A servo's crank must draw a ball's hanging pin by 12 mm and push it home again; you design the link between them. Take the servo's axis as datum and x toward the ball. The steel crank pin is 4 mm across on a 12 mm radius. Shut, it points along x; open, it has swung 90° toward −y. The hanging pin slides along the line y = −11. Its slider has two M3 threads at x = 62.5 when shut, 4.8 mm each side of that line, in a flat top 0.2 mm above the crank's arm. A head 7 mm across caps the crank pin 4 mm above the arm. The hanging pin resists with about 14 N; the servo can push with 83 N at the open end. Drag must stay low, or the slider cocks. Rain and grit get in. Quantity: 600 a year.

A slot across the pin's travel turns the crank's swing into a straight stroke of 12 mm less the slot's play, and its two walls drive both ways. Shut, the push along x runs through the servo's axis, so the pin can't turn the crank back.

The slot is 4.3 mm wide for the 4 mm crank pin and 17 mm long. The crank moves 12 mm sideways in it, which leaves 0.5 mm at each end. A 4 mm rim surrounds the slot. The 0.3 mm of play across the slot is lost when the crank reverses, so a 90° swing moves the pin 11.7 mm, 0.3 mm short of the need. The servo's designer is therefore asked to set its open end at 91.5° instead of 90°: 12 + 12 × sin 1.5° − 0.3 = 12.0 mm. The slot needs no more length for this, as the crank is farthest sideways at 90°.

Acetal slides on steel without grease, which keeps the side drag on the slider small. Flat 3 mm sheet fits under the crank's head with 0.8 mm to spare, and a laser cuts the whole outline.

The bar is 9 mm wide. At the start, 14 N acts 11 mm off its line: 154 / 40.5 = 4 MPa. The 4 mm rim is weaker: the same 14 N acts 6.5 mm beyond the bar's edge, 91 / 8 = 11 MPa, still far below the 60 MPa or so that acetal bears. A pin jammed near the shut end could load both far more; that is to be tested. Two 3.2 mm holes take the slider's screws.

CAD program (CadQuery, mm):

```python
"""Release rod. A Scotch yoke: the crank runs in the cross slot, and both draws the pin and drives it home. Acetal keeps the slot's drag too low to cock the pin in its guides.

The origin is on the hanging pin's line, 76.5 mm from the servo's axis toward the ball and 11 mm toward -y; z = 0 is the rod's underside."""

import cadquery as cq

JAW = 7
CHEEK = 5
SLIDER_L = 10
SLIDER_W = 16
SERVO_AT = (-76.5, 11)
HORN_R = 12
CRANK_D = 4
ROD_T = 3
ROD_W = 9
ROD_SLOT = (CRANK_D + 0.3, HORN_R + CRANK_D + 1)  # the servo is to open at 91.5 degrees, which makes up the 0.3 of play
ROD_RIM = 4
CRANK = (SERVO_AT[0] + HORN_R, SERVO_AT[1])  # shut, the crank stands on dead centre
SLIDER_X = -JAW / 2 - CHEEK - 0.5  # the slider's front face
ROD_SCREWS = [(SLIDER_X - SLIDER_L / 2, y) for y in (-4.8, 4.8)]

slot = (CRANK[0], CRANK[1] - HORN_R / 2)
pad = (
    cq.Workplane("XY")
    .pushPoints([(ROD_SCREWS[0][0], 0)])
    .rect(SLIDER_L - 1, SLIDER_W + 1)
    .extrude(ROD_T)
    .edges("|Z")
    .fillet(2)
)
bar = (
    cq.Workplane("XY")
    .pushPoints([((ROD_SCREWS[0][0] + slot[0]) / 2, 0)])
    .rect(ROD_SCREWS[0][0] - slot[0], ROD_W)
    .extrude(ROD_T)
)
yoke = (
    cq.Workplane("XY")
    .pushPoints([slot])
    .slot2D(ROD_SLOT[1] + 2 * ROD_RIM, ROD_SLOT[0] + 2 * ROD_RIM, 90)
    .extrude(ROD_T)
)
cuts = (
    cq.Workplane("XY")
    .pushPoints([slot])
    .slot2D(ROD_SLOT[1], ROD_SLOT[0], 90)
    .extrude(ROD_T)
    .pushPoints(ROD_SCREWS)
    .circle(3.2 / 2)
    .extrude(ROD_T)
)
rod = pad.union(bar).union(yoke).cut(cuts)

result = rod
```
